Lifting screw for a trailer jack, 2,000 a year. Heights are from the nut's top face, screw fully down.

- **Nut:** 84 mm long, 2 in Acme, 4 threads an inch, right-hand, single start, 44.5 mm bore. The screw lands on its top, rises 295 mm, then stops against its underside (52 mm mouth).
- **Stop access:** a 25 mm port at −384.8, on one side.
- **Ratchet wheel:** 19.5 mm thick, 43 mm square hole, resting at +21.
- **Yoke:** swings on the screw in a 58 mm bore below the wheel and a 42 mm bore above it, up to +58. A 42 mm bore spacer follows, to +71.
- **Cap:** rocks 3 degrees on the screw's tip at +95, in a greased hollow seat of 31 mm radius. Its retainers point inwards at +78, 6 mm in diameter, ending 19.25 mm from the axis.

It carries 445 kN and 380 N·m, outdoors. The screw must wind out upwards for service.

Wheel, yoke, spacer and cap are fitted from above, so the sizes step down towards the tip: 57.8 mm journal, 42.8 mm square, 41.8 mm journal. The lower journal's foot is the bottom stop, and its upper shoulder carries the wheel.

The retainers need a groove, 9 mm wide with a 36.5 mm floor, which leaves room for the rocking. It is the weakest section: 425 MPa at 445 kN. S355 would yield, so the screw is quenched and tempered 42CrMo4, turned from bar and then milled.

The tip is a 30 mm radius dome, slightly tighter than its seat, so it bears near the axis and turns easily.

The tail is 43 mm in diameter and passes the nut's bore. A flat on it takes an M12 socket screw, whose 18 mm head is the top stop. With that removed, the screw winds out. A relief at the hole's mouth lets the head seat, and a 13 mm neck gives the threading tool its run-out.

The part in CadQuery (millimetres):

```python
"""Screw. From the tail up: seat of the stop, thread, relief, the lower journal whose foot lands on the nut, square, upper journal, dome.

The part's z = 0 is the tail's end, 402 mm below the nut's top face when the screw is fully down.
"""

from math import radians, sqrt, tan
import cadquery as cq

COLUMN_TOP = 860
PITCH = 6.35
THREAD_ANGLE = 29
SCREW_ROOT_W = 2.4
SCREW_D = 50.8
SCREW_ROOT_D = 43.9
STROKE = 295
NUT_L = 84
COLLAR_H = 22
NECK_D, RELIEF_L, TAIL_L = 43, 13, 24
STOP_D, STOP_L, STOP_HEAD_D, STOP_HOLE_L = 12, 20, 18, 29
STOP_RELIEF_D, STOP_RELIEF_L = 14, 5.5  # clears the fillet and the thread's run-out, so that the head seats
STOP_UP = 14
STOP_FLAT = 19.5
YOKE_H = 56
YOKE_GAP = 2
PAD_GAP = 21
UPPER_BORE = 42
LOWER_BORE = 58
RUN_PLAY = 0.2
SQUARE = 43
SQUARE_D = 52
RATCHET_T = 19.5
HEIGHT = 1000
CAP_T = 15
BOSS_H = 35
CAP_SCREW_UP = 10
KEEP_D = 36.5
KEEP_W = 9
DOME_R = 30
SEAT_DEPTH = 6
THRUST_T = 14
NUT_TOP = COLUMN_TOP + COLLAR_H
YOKE_Z = NUT_TOP + YOKE_GAP + YOKE_H / 2
RATCHET_Z = YOKE_Z + (PAD_GAP - RATCHET_T) / 2
BOSS_Z = HEIGHT - CAP_T - BOSS_H
SCREW_Z = NUT_TOP - NUT_L - STROKE - STOP_HEAD_D / 2 - STOP_UP
THRUST_Z = BOSS_Z + BOSS_H - THRUST_T
SCREW_L = THRUST_Z + SEAT_DEPTH - SCREW_Z
DOME_H = DOME_R - sqrt(DOME_R ** 2 - ((UPPER_BORE - RUN_PLAY) / 2) ** 2)
JOURNAL_FOOT = NUT_TOP - SCREW_Z
THREAD_TOP = JOURNAL_FOOT - RELIEF_L
SQUARE_FOOT = RATCHET_Z - RATCHET_T / 2 - SCREW_Z
SQUARE_TOP = SQUARE_FOOT + RATCHET_T - 0.5
KEEP_Z = BOSS_Z + CAP_SCREW_UP - SCREW_Z
SCREW_GROOVE_Z = TAIL_L - PITCH


def acme_turn(root_d, crest_d, root_w):
    """One turn of the thread's groove, starting on +x at z = 0."""
    depth = (crest_d - root_d) / 2 + 0.3
    root, half = root_d / 2, root_w / 2
    wide = half + depth * tan(radians(THREAD_ANGLE / 2))
    helix = cq.Workplane(obj=cq.Wire.makeHelix(PITCH, PITCH, root))
    return (
        cq.Workplane("XZ")
        .polyline([(root, -half), (root + depth, -wide), (root + depth, wide), (root, half)])
        .close()
        .sweep(helix, isFrenet=True)
    )


def drilled(d, depth):
    """A blind hole with the drill's point, from the stop's flat inward."""
    return (
        cq.Workplane("XY", origin=(0, STOP_FLAT, STOP_UP))
        .polyline([(0, 0), (d / 2, 0), (d / 2, -depth), (0, -depth - 0.3 * d)])
        .close()
        .revolve(360, (0, 0, 0), (0, 1, 0))
    )


lead_in, lower_r = (SCREW_D - NECK_D) / 2, (LOWER_BORE - RUN_PLAY) / 2
upper_r = (UPPER_BORE - RUN_PLAY) / 2
dome_mid = (upper_r / 2, SCREW_L - DOME_R + sqrt(DOME_R ** 2 - (upper_r / 2) ** 2))

screw = (
    cq.Workplane("XZ")
    .polyline([
        (0, 0), (NECK_D / 2 - 1.5, 0), (NECK_D / 2, 1.5), (NECK_D / 2, TAIL_L), (SCREW_D / 2, TAIL_L + lead_in),
        (SCREW_D / 2, THREAD_TOP - lead_in), (NECK_D / 2, THREAD_TOP), (NECK_D / 2, JOURNAL_FOOT), (lower_r, JOURNAL_FOOT),
        (lower_r, SQUARE_FOOT - 1), (lower_r - 1, SQUARE_FOOT), (SQUARE_D / 2, SQUARE_FOOT),
        (SQUARE_D / 2, SQUARE_TOP - 1), (SQUARE_D / 2 - 1, SQUARE_TOP), (upper_r, SQUARE_TOP),
        (upper_r, KEEP_Z - KEEP_W / 2), (KEEP_D / 2, KEEP_Z - KEEP_W / 2),
        (KEEP_D / 2, KEEP_Z + KEEP_W / 2), (upper_r, KEEP_Z + KEEP_W / 2), (upper_r, SCREW_L - DOME_H),
    ])
    .threePointArc(dome_mid, (0, SCREW_L))
    .close()
    .revolve(360, (0, 0, 0), (0, 1, 0))
)

around_square = (
    cq.Workplane("XY", origin=(0, 0, SQUARE_FOOT))
    .circle(SCREW_D)
    .rect(SQUARE - RUN_PLAY, SQUARE - RUN_PLAY)
    .extrude(RATCHET_T)
)
screw = screw.cut(around_square)

stop_flat = cq.Workplane("XY", origin=(0, STOP_FLAT, 0)).box(NECK_D, NECK_D, TAIL_L, centered=(True, False, False))
stop_thread = cq.Workplane("XZ", origin=(0, STOP_FLAT, STOP_UP)).circle(STOP_D / 2).extrude(STOP_L + 3)
screw = (
    screw.cut(stop_flat)
    .cut(drilled(STOP_D - 1.8, STOP_HOLE_L))
    .cut(drilled(STOP_RELIEF_D, STOP_RELIEF_L))
    .cut(stop_thread)
)

turn = acme_turn(SCREW_ROOT_D, SCREW_D, SCREW_ROOT_W).val()
for first in (0, 1):
    turns = [
        turn.moved(cq.Location((0, 0, SCREW_GROOVE_Z + k * PITCH)))
        for k in range(first, int((THREAD_TOP - TAIL_L) / PITCH) + 2, 2)
    ]
    screw = screw.cut(cq.Workplane("XY").newObject(turns), clean=False)

result = screw
```
